A robot's upper arm is a flat steel link closed in by two shell halves; this is the half toward the body. Datum: the shoulder's axis, with distances outward from the robot's middle. A block 33 mm square comes through this half and ends at 155 mm, where the 4 mm link, with a round head 70 mm across, is fixed to it. The head has two 4.5 mm holes, 28 mm before and behind the axis. Lower down the link is 46 mm wide and cranks outward to 199.5 mm.

The outer half meets this one on a seam that runs from 160 mm out at the top to 200 mm at the lower end, and brings bosses for 2.9 mm tapping screws. The lower end, 211 mm below the axis, stays open and stands in the elbow. The shell carries no load beyond knocks. 240 a year, for left and right arms.

The shape is the same before and behind the shoulder's axis, so one piece serves both arms and one aluminium mould makes all 240. Injection moulding in ABS also gives the deep screw wells that a formed sheet can't.

The wall is 2.5 mm, and the sides lean by 1.5 degrees from the seam so that the half leaves the mould. A square opening with sloping sides, about 35 to 36 mm wide where it cuts the wall, lets the shoulder block in with 0.9 to 1.4 mm all round.

Four screws enter from the body's side, where guests don't see them, in wells 7 mm wide. The upper two pass through the link's own holes, so the shells are clamped to the steel and can't slide. The lower two, 190 mm down and 29 mm off the middle, join the halves beside the link. The open lower end leans by 4 degrees, so the mould's halves shut there on a slope and don't scrape.

The part in CadQuery (millimetres):

```python
"""Upper arm inner shell."""

import math
import cadquery as cq

ARM_WALL = 2.5
UPPER_ARM = ((-211, -38, 38, 175, 211, (3.5, 6), 200), (-147, -40, 40, 170, 207, (3.5, 6), 196), (-77, -42, 42, 158, 195, (3.5, 6), 184),
             (-22, -42, 42, 142, 180, (3.5, 6), 169), (40, -40, 40, 133, 171, (3.5, 6), 160))
UPPER_ARM_END = (40, "z")
ARM_END_LEAN = 4  # in the elbow's notch, each half's open end leans back from the seam, so that its mould shuts off on a slope
BLOCK = 33
BLOCK_X = (18, 155)
LINK_T = 4
SHELL_SCREWS = ((28, 0), (29, -190))
WELL_D = 7
LOW_JOINT = 192


def section(x, y0, y1, z0, z1, n, mid, slope, side):
    """The outline across a limb at x; both halves lean in from mid by slope, the draft."""
    y, half, edges = (y0 + y1) / 2, (y1 - y0) / 2, []
    for high, power in zip((z1 - mid, z0 - mid), n if isinstance(n, tuple) else (n, n)):
        lean = min(slope * abs(high), 0.6 * half)
        turns = [k * math.pi / 400 for k in range(401)]
        rise = [abs(math.sin(t)) ** (2 / power) if 0 < k < 400 else 0 for k, t in enumerate(turns)]
        fine = [cq.Vector(x, y + (half - lean * r) * math.copysign(abs(math.cos(t)) ** (2 / power), math.cos(t)), mid + high * r) for t, r in zip(turns, rise)]
        run = [0]
        for a, b in zip(fine, fine[1:]):
            run.append(run[-1] + (b - a).Length)
        points = [fine[0]]
        for k in range(1, 12):
            s = run[-1] * k / 12
            i = max(j for j, length in enumerate(run) if length <= s)
            points.append(fine[i] + (fine[i + 1] - fine[i]) * ((s - run[i]) / (run[i + 1] - run[i])))
        points.append(fine[-1])
        ways = [cq.Vector(0, -lean, way * high).normalized() * (run[-1] / 12) for way in (1, -1)]
        edges.append(cq.Edge.makeSpline(points, tangents=ways, parameters=list(range(13)), scale=False))
    if side:
        edges = [edges[side < 0], cq.Edge.makeLine(cq.Vector(x, y0, mid), cq.Vector(x, y1, mid))]
    return cq.Wire.assembleEdges(edges)


def rounded(row, depth, how):
    """Rows that close a limb's end over depth, as a "dome" or as a barrel about "z"."""
    x, y0, y1, z0, z1, n, mid = row
    y, out = (y0 + y1) / 2, []
    for f in (0.12, 0.2, 0.3, 0.4, 0.5, 0.6, 0.7, 0.8, 0.87, 0.93, 0.97, 0.99, 1):
        fz = f if how == "dome" else 1 - (1 - f) ** 4 * 1.3
        out.append((x + depth * (1 - math.sqrt(1 - f * f)), y + (y0 - y) * f, y + (y1 - y) * f, mid + (z0 - mid) * fz, mid + (z1 - mid) * fz, n, mid))
    return out


def even(rows):
    """Rows at even steps, on curves that pass through the given ones and never overshoot them."""
    flat = [(*r[:5], *(r[5] if isinstance(r[5], tuple) else (r[5], r[5])), r[6]) for r in rows]
    steps = [math.hypot(b[0] - a[0], max(abs(v - u) for u, v in zip(a[1:5], b[1:5]))) for a, b in zip(flat, flat[1:])]
    rates = [[(v - u) / h for u, v in zip(a, b)] for a, b, h in zip(flat, flat[1:], steps)]
    slopes = [rates[0], *([2 * p * q / (p + q) if p * q > 0 else 0 for p, q in zip(a, b)] for a, b in zip(rates, rates[1:])), rates[-1]]
    out, count = [], 30 if len(rows) > 8 else 12
    for i in range(count):
        s, k = i * sum(steps) / (count - 1), 0
        while k < len(steps) - 1 and s > steps[k]:
            s, k = s - steps[k], k + 1
        t, h = s / steps[k], steps[k]
        r = [(1 + 2 * t) * (1 - t) ** 2 * a + t * (1 - t) ** 2 * h * p + t * t * (3 - 2 * t) * b + t * t * (t - 1) * h * q
             for a, b, p, q in zip(flat[k], flat[k + 1], slopes[k], slopes[k + 1])]
        out.append((*r[:5], (r[5], r[6]), r[7]))
    return out


def laid(rows, wall, end, past):
    """A limb's rows, drawn in by wall, with the far end closed if end is given. A room runs past an open end."""
    rows = list(rows)
    if wall:
        def slope(k, i):
            a, b = rows[max(k - 1, 0)], rows[min(k + 1, len(rows) - 1)]
            return (b[i] - a[i]) / (b[0] - a[0])
        rows = [(r[0], *(r[i] + wall * math.hypot(1, slope(k, i)) * (1 if i % 2 else -1) for i in range(1, 5)), *r[5:]) for k, r in enumerate(rows)]
        rows[0] = (rows[0][0] - past, *rows[0][1:])
        rows[-1] = (rows[-1][0] - wall, *rows[-1][1:])
    return even(rows[:-1] + rounded(rows[-1], wall - end[0], end[1])[::-1] if end else rows)


def limb(rows, wall=0.0, end=None, side=0, draft=0.0, past=1.0):
    """A smooth solid along x; with wall, the room inside it; with side, what lies above (1) or below (-1) its widest line."""
    rows = [(*r[:6], r[6] - side * bool(wall)) for r in laid(rows, wall, end, past)]
    near = [(rows[max(k - 1, 0)], rows[min(k + 1, len(rows) - 1)]) for k in range(len(rows))]
    steep = [min(math.hypot(1, max(abs(b[1] - a[1]), abs(b[2] - a[2])) / (b[0] - a[0])), 4) for a, b in near]
    return cq.Solid.makeLoft([section(*r, math.tan(math.radians(draft)) * s, side) for r, s in zip(rows, steep)])


def upper_arm(side, wall=0.0):
    """One half of the upper arm: x runs up from the shoulder, z outward from the robot's middle."""
    return limb(UPPER_ARM, wall, UPPER_ARM_END, side, 1.5)


def arm_end(side):
    """The open end of an upper arm's half leans from one wall's depth off the seam; z points into the arm."""
    x, *_, seam = UPPER_ARM[0]
    return cq.Plane(origin=(x, 0, seam + side * ARM_WALL), xDir=(0, 1, 0), normal=(1, 0, -side * math.tan(math.radians(ARM_END_LEAN))))


def screw_seats():
    """Each screw of an upper arm: where it is, and the heights at which the inner and the outer boss end."""
    (top_y, top_x), (low_y, low_x) = SHELL_SCREWS
    return [*((top_x, y, BLOCK_X[1], BLOCK_X[1] + LINK_T) for y in (-top_y, top_y)), *((low_x, y, LOW_JOINT, LOW_JOINT) for y in (-low_y, low_y))]


def cone(x, y, z0, z1, d, draft=0.75):
    """A drafted boss or hole of diameter d at z0, which widens toward z1."""
    return cq.Solid.makeCone(d / 2, d / 2 + abs(z1 - z0) * math.tan(math.radians(draft)), abs(z1 - z0),
                             cq.Vector(x, y, z0), cq.Vector(0, 0, z1 - z0))


def inner_arm_features():
    """Screw wells: their bosses in the room, and what the cavity's steel takes out."""
    room = upper_arm(-1, ARM_WALL / 2)
    bosses = [cone(x, y, z, z - 40, WELL_D + 4).intersect(room) for x, y, z, _ in screw_seats()]
    wells = [cone(x, y, z - ARM_WALL, z - 40, WELL_D).fuse(cone(x, y, z, z - 5, 3.3)) for x, y, z, _ in screw_seats()]
    opening = (
        cq.Workplane("XY", origin=(0, 0, BLOCK_X[1] - 5))
        .placeSketch(cq.Sketch().rect(BLOCK + 1, BLOCK + 1).vertices().fillet(3))
        .extrude(-30, taper=-3)
    )
    return bosses, [*wells, opening.val()]


bosses, holes = inner_arm_features()
part = (
    cq.Workplane(obj=upper_arm(-1))
    .cut(cq.Workplane(obj=upper_arm(-1, ARM_WALL)))
    .cut(cq.Workplane(arm_end(-1)).rect(300, 300).extrude(-50))
)
for boss in bosses:
    part = part.union(cq.Workplane(obj=boss))
for hole in holes:
    part = part.cut(cq.Workplane(obj=hole))

result = part
```
